Three ends of a robot's two conveyor rollers need a plug that seats the bearing, so 3,000 a year. Datum is the end face of the roller's aluminium tube, outward positive.

The tube is bored to 44.5 mm for 15 mm of depth and is 49.2 mm outside at its end. The belt runs on past the tube, so your part should continue that diameter.

The bearing is a sealed 6201, 12 x 32 x 10 mm, lying from +2 to +12 mm. Its inner ring sits on a fixed axle, which is 18 mm thick further in. The outer ring turns with the roller under a steady one-sided pull, so it will creep if loose. A still side plate stands at +14 mm.

Up to 200 N of parcel weight can fall on one end. The hall reaches 40 °C.

The outer ring turns under a one-sided load, so both of the plug's seats must be tight and true to each other. I turn it from 6061, the same metal as the tube, so that their press fit does not change with heat.

The spigot is 44.58 mm in diameter and 14 mm long, 0.08 mm over the tube's bore, with a chamfer to start it. The head continues the tube at 49.2 mm and ends at +12 mm, flush with the bearing and 2 mm from the side plate.

The bearing seat is 31.97 mm, 0.03 mm under the ring. Aluminium grows faster than steel, but 20 degrees of warming takes off only 11e-6 x 20 x 32 = 0.007 mm. A shoulder at +2 mm stops the ring.

The 26 mm bore leaves 4 mm round the axle and still backs the outer ring by 3 mm.

CAD program (CadQuery, mm):

```python
"""Roller plug."""

import cadquery as cq

PLUG_PRESS = 0.08
ROLLER_D = 50
ROLLER_SEAT = 44.5
CROWN = 0.4
PLUG_L, PLUG_HEAD, PLUG_BORE = 14, 12, 26
ROLLER_BEARING = (12, 32, 10, 18.4)  # 6201-2RS C3
ROLLER_FIT = 0.03  # interference of its outer ring, which turns under the belts' pull in an aluminium seat (ISO 286 P7)


def roller_plug():
    """A roller's end plug; z = 0 is the tube's end."""
    spigot, seat = (ROLLER_SEAT + PLUG_PRESS) / 2, (ROLLER_BEARING[1] - ROLLER_FIT) / 2
    return (
        cq.Workplane("XY", origin=(0, 0, -PLUG_L))
        .circle(spigot)
        .extrude(PLUG_L)
        .faces("<Z").edges().chamfer(1)
        .faces(">Z").workplane()
        .circle(ROLLER_D / 2 - CROWN)
        .extrude(PLUG_HEAD)
        .faces(">Z").workplane()
        .hole(2 * seat, ROLLER_BEARING[2])
        .faces(">Z").edges().chamfer(0.5)
        .faces("<Z").workplane()
        .hole(PLUG_BORE)
    )


result = roller_plug()
```
